Six of these run the length of a short cable tray, two under its floor and two up each side. One part should serve all six positions.

Requirements, with lengths measured from the middle of the tray:
- Five 4 mm steel cross wires pass it at right angles, at 0, ±100 and ±200 mm. It is joined rigidly to each, and the joints carry earth current.
- Trays butt end to end on these parts. The end cross wires of two butted trays must then have 6.5 to 8 mm clear between them, for a splice bolt.
- Hold-down clips grip it between the joints and take round wire of 3 to 5 mm.
- It carries a bending moment of up to 1,330 N·mm at mid-length, with a factor of 1.5 against yield.
- Mass is 50 g at most.
- It is used indoors, with some condensation.
- The yearly need is 600,000.

The bending moment sets the thickness. In S355 steel with a factor of 1.5, I may use 237 MPa, which takes a round wire of at least 3.85 mm. Stock 4 mm wire gives 1,330 / 6.28 = 212 MPa and weighs about 41 g. At 5 mm it would weigh 63 g, over the limit.

The splice sets the length. The outer cross wires are 400 mm apart, so 411 mm leaves 5.5 mm past each of their centres. Two butted trays then have 11 mm between those centres, and 7 mm clear. Anything from 410.5 to 412 mm would still suit the bolt, which is an easy tolerance for cropping.

The wire is straightened from coil and cropped square, with no bends, holes or chamfers, so it has no left or right and fits all six positions. Low-carbon wire takes resistance welds at the crossings without turning brittle. Zinc goes on after welding, so that the cut ends are covered too.

CAD program (FreeCAD, mm):

```python
"""Line wire. A straight wire along the tray; origin in its middle."""

import FreeCAD as App
import Part
from FreeCAD import Vector

WIRE = 4                # all wires; their ends are cropped square
CROSS_PITCH = 100       # trade grid of 50 x 100, which brackets, clips and splice clamps fit
CROSS_COUNT = 5
SPLICE_GAP = 7          # between the end cross wires of butted trays, for an M6 DIN 603 or 1/4-20 bolt
OVERHANG = (SPLICE_GAP + WIRE) / 2  # line wires past the centres of the end cross wires
LENGTH = (CROSS_COUNT - 1) * CROSS_PITCH + 2 * OVERHANG

front = Part.makeCylinder(WIRE / 2, LENGTH / 2, Vector(0, 0, 0), Vector(0, -1, 0))
back = Part.makeCylinder(WIRE / 2, LENGTH / 2, Vector(0, 0, 0), Vector(0, 1, 0))

result = front.fuse(back)
Part.show(result)
```
